- Guides a steerable wheel box along a rail by running against the side of the rail head. Sixteen per cart, eight at the boxes' outer ends and eight at their inner ends; 800 a year.
- Datum: rail top. The head is 42.9 mm wide; its side is upright from 7 to 18 mm down.
- The roller's axis is upright, 47.5 mm from the rail's centre, and about 1 mm of clearance is wanted.
- Runs on a sealed bearing, 15 × 35 × 15.9 mm, whose upper face lies 3 mm down. A stud collar 20 mm in diameter comes down to it from above.
- A shelf lies 12 mm above the datum.
- Pushed sideways with up to 2 kN at about 130 rpm, on rough, gritty rail.

The clearance gives the diameter: 47.5 − 21.45 − 1 leaves a radius of 25 mm, so the tread is 50 mm. It reaches from 2 mm above the rail top to 17 mm below it and so covers nearly all of the upright flank. Below that the body steps down to 46 mm, which keeps the contact on the tread.

The bearing is pressed up into a 35 mm seat against a lip 3 mm below the rail top. The lip's 30 mm hole clears the stud's collar by 5 mm all round. The seat runs on to 30 mm down, so the skirt shields the bearing from knocks and dirt.

Grit and rail joints would soon mark a soft tread. I turn the roller from 42CrMo4 bar, harden it to 50 HRC, and then grind tread and seat, since hardening moves both. The eight outer rollers are zinc-plated against rust, with baking afterwards because hard steel can turn brittle in the bath; the eight inner ones are blackened. The bore is plugged in the zinc bath: a coat of 8 µm would take 16 µm off the ground seat's diameter and raise the bearing's press fit from 18 to 34 µm, enough to make it run tight.

The model, in build123d:

```python
"""Roller."""

from functools import cache
from build123d import *

ROLLER_D = 50
EDGE = 0.5
ROLLER_GRIP = 0.018
ROLLER_BEARING, ROLLER_SEAT = (15, 35, 15.9), -3
ROLLER = [(46, -30, -17), (ROLLER_D, -17, 2)]
ROLLER_BORE = [(ROLLER_BEARING[1] - ROLLER_GRIP, -30, ROLLER_SEAT), (30, ROLLER_SEAT, 2)]


def contour(steps, bore=False, edge=EDGE):
    """The (radius, z) line of a stepped shaft or bore, with a lead-in on every corner that stands out."""
    sign, line = -1 if bore else 1, []
    for k, (d, z0, z1) in enumerate(steps):
        r = d / 2
        before = sign * (d - steps[k - 1][0]) > 0 if k else True
        after = sign * (d - steps[k + 1][0]) > 0 if k + 1 < len(steps) else True
        line += [(r - sign * edge, z0), (r, z0 + edge)] if before else [(r, z0)]
        line += [(r, z1 - edge), (r - sign * edge, z1)] if after else [(r, z1)]
    return line


def half_section(points):
    with BuildSketch(Plane.XZ) as section:
        Polygon(*points, align=None)
    return section.sketch


def turned(steps, bore=(), edge=EDGE):
    """Half section of a stepped piece; a bore that ends short of the far face is blind."""
    outside, top = contour(steps, edge=edge), steps[-1][2]
    inside = contour(bore, True, edge) if bore else [(0, steps[0][1]), (0, top)]
    if bore and bore[-1][2] < top:
        inside = [*inside[:-2], (bore[-1][0] / 2, bore[-1][2]), (0, bore[-1][2]), (0, top)]
    return half_section(outside + inside[::-1])


@cache
def make_roller():
    with BuildPart() as roller:
        revolve(turned(ROLLER, ROLLER_BORE, 1), Axis.Z)
    return roller.part


result = make_roller()
```
